This shaft joins two belt stages in a robot's roll drive, 600 a year. Heights are from the lower face of its bearings, a pair of angular contact bearings with 12 mm bore, from 0 to 16; their housing ends at 19.5. The large pulley has a 4 mm web with a 16 mm bore, which must lie from 24 to 28 and is held by four M4 countersunk screws on a 26 mm circle. Above it sits a steel pinion with a clamping hub at its top, 12 mm bore with a 4 mm key, from 28.55 to 67.45. Its belt pulls with 450 N at height 43, and half as much again should be allowed for preload. The torque peaks at 6.4 N m and reverses. The bearings' inner rings must be clamped together.

Bending decides the shaft. At the top of the bearings the belt acts 27 mm away: 675 N × 0.027 = 18 N m, or about 107 MPa in a 12 mm section. C45 yields at about three times that; fatigue at the sharp shoulder there is to be tested. The shaft is turned, the keyway and flange holes are milled or drilled, and it is blackened.

The journal ends 0.3 mm short of the lower bearing face, so a washer and an M5 screw press the inner rings against a 16 mm shoulder. The screw's hole stops below that shoulder and leaves the most stressed section solid.

A 36 mm flange, 4 mm thick, clears the housing by 0.5 mm and takes the pulley's screws. A 16 mm pilot above it centres the pulley and ends at 28.55, so the pinion rests on the shaft's step and not on the pulley. The 20 mm keyway is centred on the belt.

The part in FreeCAD (millimetres):

```python
"""Countershaft. The lower face of its bearings lies at z = 12, so each z here is 12 more than the height in the brief."""

import math
import FreeCAD as App
import Part
from FreeCAD import Vector

PITCH = {3: 0.5, 4: 0.7, 5: 0.8, 6: 1, 8: 1.25, 16: 1.5}  # M16 is a fine thread
TAP_DRILL = {3: 2.5, 4: 3.3, 5: 4.2, 6: 5, 8: 6.8, 16: 14.5}
FIT = 0.04
LEAD_IN = 0.5
DRILL_POINT = 140
KEY_SUNK = 0.6
ROLL_STAGE_WIDTH, ROLL_STAGE_HEIGHT = 15, 31.5
SPLINE_STAGE_WIDTH, SPLINE_STAGE_HEIGHT = 25, 55
PULLEY_FLANGE = 1.2
BEARING_BORE = 12
BEARING_W = 8
BEARING_H = 12
IDLER_FLANGE = 36
IDLER_PILOT = 16
IDLER_END = 12
IDLER_PCD = 26
IDLER_WEB = 4
IDLER_TOP, IDLER_KEY, IDLER_KEY_L, IDLER_TAP = 80, 4, 20, 11


def tan(angle):
    return math.tan(math.radians(angle))


def polar(r, angle):
    return r * math.cos(math.radians(angle)), r * math.sin(math.radians(angle))


def circle_of(pcd, count, start=0):
    return [polar(pcd / 2, start + 360 * k / count) for k in range(count)]


def turned(*profile):
    """A solid of revolution about z from (radius, z) corners."""
    corners = [Vector(r, 0, z) for r, z in profile]
    face = Part.Face(Part.makePolygon(corners + corners[:1]))
    return face.revolve(Vector(0, 0, 0), Vector(0, 0, 1), 360)


def drilled_depth(size, depth):
    return depth + 3 * PITCH[size]


def tapped(size, depth):
    """A blind thread, with the core hole beyond it."""
    r, floor = TAP_DRILL[size] / 2, -drilled_depth(size, depth)
    return turned((0, 0), (size / 2, 0), (size / 2, -depth), (r, -depth), (r, floor), (0, floor - r / tan(DRILL_POINT / 2)))


IDLER_HOLES = circle_of(IDLER_PCD, 4, 45)
IDLER_PULLEY_H = ROLL_STAGE_HEIGHT + ROLL_STAGE_WIDTH / 2 + 1  # its top face


def key_outline(width, r, z, length):
    """A key's outline on a shaft of radius r, at the floor of its seat."""
    x = r - KEY_SUNK * width
    w = width / 2
    low, high = z - length / 2, z + length / 2
    a, b = Vector(x, w, high - w), Vector(x, -w, high - w)
    c, d = Vector(x, -w, low + w), Vector(x, w, low + w)
    edges = [
        Part.Arc(a, Vector(x, 0, high), b).toShape(),
        Part.LineSegment(b, c).toShape(),
        Part.Arc(c, Vector(x, 0, low), d).toShape(),
        Part.LineSegment(d, a).toShape(),
    ]
    return Part.Face(Part.Wire(edges))


BEARING_TOP = BEARING_H + 2 * BEARING_W
IDLER_FLANGE_H = IDLER_PULLEY_H - IDLER_WEB
IDLER_SHOULDER_H = SPLINE_STAGE_HEIGHT - SPLINE_STAGE_WIDTH / 2 - 0.75 - PULLEY_FLANGE
JOURNAL = [(BEARING_BORE / 2 - LEAD_IN, BEARING_H + 0.3), (BEARING_BORE / 2 + 0.005, BEARING_H + 0.3 + LEAD_IN), (BEARING_BORE / 2 + 0.005, BEARING_TOP),
           (IDLER_PILOT / 2, BEARING_TOP), (IDLER_PILOT / 2, IDLER_FLANGE_H - IDLER_WEB), (IDLER_FLANGE / 2, IDLER_FLANGE_H - IDLER_WEB)]
PULLEY_END = [(IDLER_FLANGE / 2, IDLER_FLANGE_H), ((IDLER_PILOT - FIT) / 2, IDLER_FLANGE_H), ((IDLER_PILOT - FIT) / 2, IDLER_SHOULDER_H), ((IDLER_END - FIT) / 2, IDLER_SHOULDER_H),
              ((IDLER_END - FIT) / 2, IDLER_TOP - LEAD_IN), (IDLER_END / 2 - LEAD_IN, IDLER_TOP)]

shaft = turned((0, JOURNAL[0][1]), *JOURNAL, *PULLEY_END, (0, IDLER_TOP))

thread = tapped(5, IDLER_TAP)
thread.Placement = App.Placement(Vector(0, 0, JOURNAL[0][1]), App.Rotation(Vector(1, 0, 0), 180))
shaft = shaft.cut(thread)

for x, y in IDLER_HOLES:
    shaft = shaft.cut(Part.makeCylinder(4 / 2, IDLER_WEB, Vector(x, y, IDLER_FLANGE_H - IDLER_WEB)))

key = key_outline(IDLER_KEY, IDLER_END / 2, SPLINE_STAGE_HEIGHT, IDLER_KEY_L)
shaft = shaft.cut(key.extrude(Vector(IDLER_KEY, 0, 0)))

result = shaft
Part.show(result)
```
